In a mains electricity meter, a 45 x 22 x 2.8 mm display glass weighing 7 g must sit level with its underside 4.6 mm above a circuit board, because a window begins 7.6 mm above that board; we need the part that supports and centres it, 50,000 a year. Measured from the display's centre on the board's top face, the 1.6 mm thick board offers two 1.5 mm holes at (-22.8, 7) and (22.8, -7) mm, the glass's 0.5 mm pins run down to the board in two rows at y = ±11.2 mm, between x = ±15.2 mm, and neighbouring parts leave room out to x = ±24.5 mm. The pins are soldered last and then hold the glass down, while the board beneath it carries chips at mains potential that need free height above them, so any plastic here must be flame class V0 and serve from -25 to +55 °C.

The glass needs a level seat at a fixed height, with the board below it left free for chips. A bridge does this: two end legs, 1.9 mm thick, carry a deck whose top is 4.6 mm above the board. The glass weighs only 0.007 x 9.81 = 0.07 N, so the deck can be 1.2 mm thick, which leaves 3.4 mm beneath it.

The deck is 20 mm wide, so each row of pins passes about 1 mm clear of it; at the glass's full 22 mm it would touch them. End rims stand 45.2 mm apart and centre the glass lengthwise with 0.1 mm to spare at each end. They are 1.5 mm high and stay below its top face.

Two 1.3 mm pegs under the legs enter the board's holes and fix position and angle. They need no snap or screw, as the soldered glass traps the bridge.

It is injection moulded in PC V0, for the flame class. The space under the deck is open downward, so a core forms it without slides. The legs have 0.6° of draft.

The model, in FreeCAD:

```python
"""LCD carrier. A bridge over the chips, held down by the soldered glass; the board's top is z = 0."""

import math

import FreeCAD as App
import Part
from FreeCAD import Vector

DRAFT = 0.6
PLAY = 0.2
BOARD_T = 1.6
DISPLAY_Z = 50
DISPLAY_TOP = DISPLAY_Z + BOARD_T
LCD_W = 45
LCD_Z = 56.2
CARRIER_L, CARRIER_T, PEG_D = 20, 1.2, 1.5
PEGS = [(-LCD_W / 2 - 0.3, 7), (LCD_W / 2 + 0.3, -7)]


def pad(z0, z1, size):
    """Extrudes a rectangle (x, y) from z0 up to z1; its draft narrows it on the way."""
    x, y = size[0] / 2, size[1] / 2
    height = z1 - z0
    inset = height * math.tan(math.radians(DRAFT)) if height > 2 else 0
    # A wedge narrows along y, so it is stood up along z
    block = Part.makeWedge(-x, 0, -y, -y + inset, -x + inset,
                           x, height, y, y - inset, x - inset)
    block.Placement = App.Placement(Vector(0, 0, z0), App.Rotation(Vector(1, 0, 0), 90))
    return block


deck, leg = LCD_Z - DISPLAY_TOP, 1.6
carrier = pad(0, deck + 1.5, (LCD_W + 2.4, CARRIER_L))
carrier = carrier.cut(pad(0, deck - CARRIER_T, (LCD_W + 2.4 - 2 * leg - 0.6, CARRIER_L + 2)))
carrier = carrier.cut(pad(deck, deck + 1.5, (LCD_W + PLAY, CARRIER_L + 2)))
pegs = [Part.makeCylinder((PEG_D - PLAY) / 2, BOARD_T, Vector(x, y, -BOARD_T)) for x, y in PEGS]
carrier = carrier.multiFuse(pegs).removeSplitter()

result = carrier
Part.show(result)
```
